Under the rear of a crane's boom, a pair of these joins the rectangular boom tube to the round boss on which it pivots. With the pivot as datum, the tube's flat underside lies 32 mm above, is 100 mm wide with 10 mm corner radii and has 5 mm walls; the boss is 53.8 mm in diameter and extends 58 mm to either side of the middle. The pair pulls the boom down toward the pivot with 26 kN in normal work and 64 kN at relief pressure. Parts of the turret pass about 105 mm from the pivot as the boom swings; 60 lugs are needed a year.

The boom's wall is only 5 mm thick, so the pull has to be spread. The lug meets the underside along 255 mm, from 145 mm behind the pivot to 110 mm ahead, and tapers into a rounded eye of 44 mm radius that stays well clear of the turret.

A 54 mm hole takes the boss with 0.1 mm all round for welding. It leaves 17 mm of steel below, 5 mm above, and at the pivot's level 49 mm ahead and 70 mm behind. With 12 mm plate, half of 26 kN gives 13,000 / ((49 + 70) × 12) = 9 MPa of tension at that level, and about 22 MPa at relief pressure. To tear out downward, the boss would have to shear two planes of at least 17 mm: 13,000 / (2 × 17 × 12) = 32 MPa, and about 78 MPa at relief pressure. Both are low for S355.

The two lugs stand with their outer faces 40 mm from the middle. That is the edge of the tube's flat, as near as possible to the side walls that carry the load on. Plain laser-cut plate is enough, since the boss is bored after welding.

The part in CadQuery (millimetres):

```python
"""Heel lug, drawn in side view about the pivot: x runs ahead along the boom, y up toward it, and z through the plate."""

import math
import cadquery as cq

BULKHEAD_T = 12
BOOM_H = 150
BOOM_Z = 107
BOOM_UNDER = BOOM_Z - BOOM_H / 2
HEEL_BOSS_D = 54
LUG_R = 44
AFT, AHEAD = -145, 110
EDGE_Y = BOOM_UNDER - 8


def polar(radius, angle):
    return radius * math.cos(math.radians(angle)), radius * math.sin(math.radians(angle))


def tangent_angle(x, y, side):
    """Angle at which a line from (x, y) touches the lug's round; side is 1 anticlockwise of the point, -1 clockwise."""
    return math.degrees(math.atan2(y, x) + side * math.acos(LUG_R / math.hypot(x, y)))


result = (
    cq.Workplane("XY")
    .moveTo(AFT, BOOM_UNDER)
    .lineTo(AFT, EDGE_Y)
    .lineTo(*polar(LUG_R, tangent_angle(AFT, EDGE_Y, 1)))
    .threePointArc((0, -LUG_R), polar(LUG_R, tangent_angle(AHEAD, EDGE_Y, -1)))
    .lineTo(AHEAD, EDGE_Y)
    .lineTo(AHEAD, BOOM_UNDER)
    .close()
    .extrude(BULKHEAD_T)
    .faces(">Z")
    .workplane(origin=(0, 0, 0))
    .hole(HEEL_BOSS_D)
)
```
